- Two of these share 100 A between a fixed hinge and the turning cams of a fuseholder, and their push helps the holder open.
- Datum: the front of two 3 mm rivets, 9 mm apart, on a seat facing down. The seat runs 12.5 mm ahead; a wall stands 15.5 mm behind.
- Shut, the cam touches 17.5 mm ahead and 20.5 mm below the seat, pressing the part back about 1.7 mm.
- While opening, the touching point moves down to about 29 mm below the seat, and current must still pass.
- Wanted force: about 60 N, shared with a stainless leaf 0.8 mm thick that lies against the back of the part, held by the same rivets.
- Room sideways from the rivet line: 6 mm to a cheek; on the other side 6 mm to a fixed lip beside the hanging leg, and 7.4 mm to a ferrule that lifts past.
- Outdoors, greased. 40,000 a year.

Conduction comes first, because a separate leaf helps with the springing. Hard copper strip, 1.2 × 11 mm, carries 50 A at 3.8 A/mm². A progressive die cuts and bends it, and it is then silvered.

The shape is an L, opened a little at the bend. One leg lies on the seat under both rivets. The other hangs 33 mm down, past the lowest point the cam touches. The 5.8 mm inside radius leaves the leaf room for its own 5 mm bend and spares the hard strip. At 11 mm wide, the contact keeps 0.5 mm from the cheek and from the lip, and 1.9 mm from the passing ferrule.

Copper and leaf together give roughly 32 N/mm at the cam, so 1.7 mm of follow yields about 55 N. The copper takes two thirds of the bending, near 300 MPa, which is about its yield. It will take some set. The leaf keeps its share of the force, but what remains after many closings has to be measured.

A square bend would miss this force altogether: the hanging leg would stand 17.5 mm ahead, just where the shut cam touches, so nothing would press it back. The bend therefore turns the strip 83° instead of 90°. The free leg leans forward, 1.7 mm further ahead at the shut cam's height and about 2.75 mm at 29 mm below the seat. The leaf's designer is asked for an 83° bend too, begun 10.5 mm ahead of the front rivet like this one; a square leaf would only just touch the shut contact and add no force.

CAD program (CadQuery, mm):

```python
"""Lower contact."""

import cadquery as cq

CAM_X = -12
RIVET_D, RIVET_X, RIVET_PITCH = 3, -29.5, 9
FINGER_W = 11
FINGER_T = 1.2
LEAF_T = 0.8
LEAF_R = 5
CORNER = 2.5
LEAN = 0.1228  # tangent of 7 degrees: the free leg leans forward, so that the shut cam presses it back
FINGER_X, FINGER_L, FINGER_END = CAM_X - RIVET_X, 33, RIVET_PITCH + 5
FINGER = ([(-FINGER_END, -FINGER_T / 2), (FINGER_X - FINGER_T / 2, -FINGER_T / 2), (FINGER_X - FINGER_T / 2, -FINGER_L)], FINGER_T, FINGER_W, LEAF_R + LEAF_T)


def strip(line, t, width, radius, corner=CORNER):
    """A bent strip with rounded ends; its hanging leg leans forward."""
    (x0, _), (x1, z1), (_, z2) = line
    outer = radius + t
    right, top = x1 + t / 2, z1 + t / 2
    cos = (1 + LEAN**2) ** -0.5
    sin = LEAN * cos
    leg = (top - outer * (1 - sin) - z2) / cos  # the straight below the bend
    piece = (
        cq.Workplane("XZ")
        .moveTo(x0, top)
        .lineTo(right - outer, top)
        .tangentArcPoint((outer * cos, -outer * (1 - sin)))
        .line(leg * sin, -leg * cos)
        .line(-t * cos, -t * sin)
        .line(-leg * sin, leg * cos)
        .tangentArcPoint((-radius * cos, radius * (1 - sin)))
        .lineTo(x0, top - t)
        .close()
        .extrude(width / 2, both=True)
    )
    if corner:
        ends = piece.faces("<X").edges("|Z").add(piece.faces("<Z").edges("#Y"))
        piece = ends.fillet(corner)
    return piece


result = (
    strip(*FINGER)
    .copyWorkplane(cq.Workplane("XY"))
    .pushPoints([(0, 0), (-RIVET_PITCH, 0)])
    .hole(RIVET_D + 0.1)
)
```
